- Half of a magnetic coupling that drives a propeller through a closed wall. The same piece serves on the motor's side, in dry air, and on the wet side, cast in resin.
- Datum: the face towards the wall.
- Six magnets, 15 mm across and 6 thick, on a 33 mm circle with alternating poles.
- Shaft: 8 mm, coming from behind, with an M4 thread in its end and a flat for a set screw 8.5 mm behind the face. Its end must land 3.5 mm behind the face, because that sets the coupling's gap.
- Wet side only: a centring pad, 13 mm across, enters the face by 0.5 mm.
- Space round it: 50.2 mm in diameter.
- Load: 0.9 N m of torque, and 85 N of pull towards the other half.
- Eight per vehicle, 240 a year.

The magnets need steel behind them to close their flux, and moist air or a flaw in the resin must not rust it away. Ferritic 430 stainless carries the flux and stands moist air; austenitic 316 would not carry the flux. Sea water that comes through a flaw in the resin will still pit 430, so look at the resin at each service, and replace the wet half if it is cracked or has lifted. The disc is turned, then its seats are milled.

It is 49.5 mm across, so it clears the 50.2 mm space and leaves 0.7 mm outside the magnets. Each magnet sits in a seat 1.5 mm deep, which places it and takes the torque from the bond. Behind the seats 3.5 mm of steel remain.

The bore is blind. A countersunk M4 screw through the middle draws the shaft onto its floor, so the gap follows from machined faces with nothing to adjust. A 13.1 mm recess takes the pad.

A 20 mm hub, 7 mm long, guides the shaft and holds an M4 set screw on its flat. The screw's tip is only 2.5 mm across: with no help from friction, 0.9 N m would press half of it on the flat with 690 N/mm², which dents stainless. So the screw's grip must hold the torque: tighten it with 1 N m, in thread lock. That clamps the shaft with about 1250 N, and at a friction of 0.15, on the flat at 3.5 mm and on the bore's far wall at 4 mm from the axis, it holds 1.4 N m.

The model, in FreeCAD:

```python
"""Magnet disc."""

import math

import FreeCAD as App
import Part
from FreeCAD import Vector

SHAFT_D = 8
MAGNET_D = 15
MAGNETS = 6
MAGNET_R = 16.5
MAGNET_SUNK = 1.5
COUPLING_D, COUPLING_T, HUB_D, HUB_L, SET_SCREW_Z = 49.5, 5, 20, 7, -8.5
DISC_FLOOR = 3.5
PAD_D = 13
PAD_SUNK = 0.5
CLEAR = {2: 2.4, 3: 3.4, 4: 4.5, 5: 5.5, 6: 6.6, 8: 9}
SINK_D = 9
DOWN = Vector(0, 0, -1)

bore, back = SHAFT_D / 2 + 0.015, -COUPLING_T - HUB_L

# The half section of the turned piece: (r, z), with its chamfers
section = [
    (bore, back + 0.3),
    (bore + 0.3, back),
    (HUB_D / 2 - 0.5, back),
    (HUB_D / 2, back + 0.5),
    (HUB_D / 2, -COUPLING_T),
    (COUPLING_D / 2 - 0.5, -COUPLING_T),
    (COUPLING_D / 2, -COUPLING_T + 0.5),
    (COUPLING_D / 2, 0),
    (0, 0),
    (0, -DISC_FLOOR),
    (bore, -DISC_FLOOR),
]
outline = Part.makePolygon([Vector(r, 0, z) for r, z in section + section[:1]])
disc = Part.Face(outline).revolve(Vector(0, 0, 0), Vector(0, 0, 1), 360)

# Pockets for the magnets and the pad
for i in range(MAGNETS):
    angle = 2 * math.pi * i / MAGNETS
    at = Vector(MAGNET_R * math.cos(angle), MAGNET_R * math.sin(angle), 0)
    disc = disc.cut(Part.makeCylinder(MAGNET_D / 2 + 0.05, MAGNET_SUNK, at, DOWN))
disc = disc.cut(Part.makeCylinder(PAD_D / 2 + 0.05, PAD_SUNK, Vector(0, 0, 0), DOWN))

# Countersunk screw hole in the middle
mouth = Vector(0, 0, -PAD_SUNK)
disc = disc.cut(Part.makeCylinder(CLEAR[4] / 2, DISC_FLOOR, mouth, DOWN))
disc = disc.cut(Part.makeCone(SINK_D / 2, CLEAR[4] / 2, (SINK_D - CLEAR[4]) / 2, mouth, DOWN))

# Set screw hole, from the bore out through one side of the hub
disc = disc.cut(Part.makeCylinder(4 / 2, HUB_D / 2 + 1, Vector(0, 0, SET_SCREW_Z), Vector(1, 0, 0)))

result = disc.removeSplitter()
Part.show(result)
```
